We need 6000 small end buffers a year for a guide axis. Each sits in a metal cup, 12 mm across and 3.8 deep. In the cup's floor is a plain hole, 8 across and 7 deep, with a 0.4 lead-in.

A flat aluminium face arrives square to the cup and should first touch the buffer 5 mm above the cup's floor. From there it may travel 1.2 mm before it meets the metal rim, and the buffer must then fit wholly inside the cup. Contact is at creep speed, since another axis stops the load. The buffer goes in by hand from the front and must not fall out. It lives near greased balls at 0 to 50 °C.

Grease rules out natural rubber, so this is nitrile, 80 Shore A, pressed in a mould that parts at the shoulder.

Rubber changes shape but hardly changes volume, so the head needs empty room beside it. It is 5 mm high and tapers from 10.5 to 8.5 mm across. That is about 352 mm³ in a cup of 430 mm³, a little over 80%, when the metal face reaches the rim. A head that filled the cup's width would lock solid before then.

The stem is 6 mm long and leaves 1 mm free at the bottom of its hole. Two barbed rings, 8.8 mm across, are 0.8 mm larger than the hole and hold it in. The stem is hollow, with a bore of about 4 mm, so the rings can give way on pressing in and strip out of the mould.

The model, in CadQuery:

```python
"""Buffer. Along z from its shoulder, in 80 Shore A; squeezed flush, its head fills 82% of the cup.
Two barbed rings on the hollow stem are 0.8 larger than their seat"""

import cadquery as cq

END_ROOM = 49  # less NOSE_X and BUFFER_X, it leaves the head's height of 5
BUFFER_X = 3
BUFFER_D = 10.5
BUFFER_SEAT = 8
BUFFER_STEM = 6
NOSE_X = 41

head, stem, crest = END_ROOM - NOSE_X - BUFFER_X, BUFFER_SEAT / 2 + 0.1, BUFFER_SEAT / 2 + 0.4
rings = [corner for z in (-1.5, -3.5) for corner in ((stem, z), (crest, z), (crest, z - 0.4), (stem, z - 1.6))]
rim, bore_end = (BUFFER_D / 2 - 1, head), (1.8, -0.5)
outline = (
    cq.Sketch()
    .polygon([(0, head), rim, (BUFFER_D / 2, 0), (stem, 0), *rings,
              (stem - 0.6, -BUFFER_STEM), (2, -BUFFER_STEM), bore_end, (0, -0.5), (0, head)])
    .vertices(cq.selectors.NearestToPointSelector((*rim, 0)) + cq.selectors.NearestToPointSelector((*bore_end, 0)))
    .fillet(1)
)
buffer = cq.Workplane("XZ").placeSketch(outline).revolve(360, (0, 0, 0), (0, 1, 0))

result = buffer
```
